Needed: 2,000 cross members a year, five to a lift mast. Each stiffens a stage made of two upright rails, joined by a flat steel web 10 mm thick and 644 mm wide.

The member goes on the web's rear face, our datum. The web has large windows; between them are strips at least 240 mm high, some with a butt joint between two web plates at mid-height. Lift chains and hoses run up and down behind the web, and the nearest chain face is 38 mm back. The member's ends will be closed with 8 mm plates, which must also stay within the web's width.

A load reached sideways pushes on one rail with 29 kN, 105 mm ahead of the web's middle. The rails must not twist under it.

The push gives 29 kN x 0.105 m = 3.0 kN m, which bends the web out of its plane. A 10 mm sheet is weak in that direction, so I make a closed box of it with a channel whose legs are welded to the web.

The channel is S355, 200 mm high, 30 deep and 8 thick. It leaves 8 mm to the chains. Its back and the web lie 31 mm apart, middle to middle. The moment is then a couple of 98 kN, or 61 MPa in the channel's 8 x 200 mm back.

With 200 mm of height in a 240 mm strip, there are 20 mm above and below for the welds, and the channel bridges the web's joint. The length is 616 mm; with both end plates it is 632, inside the web's 644. No dealer stocks this section: the standard 200 mm channels, UPN and UPE, have legs of 75 and 80 mm. Rolls of its own would not pay for 19 t a year, and legs of 30 mm are too short to fold in 8 mm plate on a press brake. So the channel is welded from three strips of 8 mm plate, each 616 mm long: a back 200 mm wide, and two legs 22 mm wide that stand on it, flush with its edges. Each leg is bevelled outside for a seam 5 mm deep. Even if only 100 mm of each seam brought the whole 98 kN into the back, that would be 98 MPa, where a weld in S355 may carry about 240.

CAD program (CadQuery, mm):

```python
"""Inner beam: the cross member, its length along z and its height along x.

The outside of its back lies on y = 0; its legs end at y = 30, on the web's rear face.
"""

import cadquery as cq

INNER_BEAM = (200, 30, 8)
INNER_BEAM_HALF = 308


def symmetric(*half):
    """The closed outline whose right half has these corners."""
    return cq.Workplane("XY").polyline([*half, *[(-x, y) for x, y in half[::-1]]]).close()


def channel(wide, high, wall):
    return symmetric((wide / 2, 0), (wide / 2, high), (wide / 2 - wall, high), (wide / 2 - wall, wall))


result = channel(*INNER_BEAM).extrude(INNER_BEAM_HALF, both=True)
```
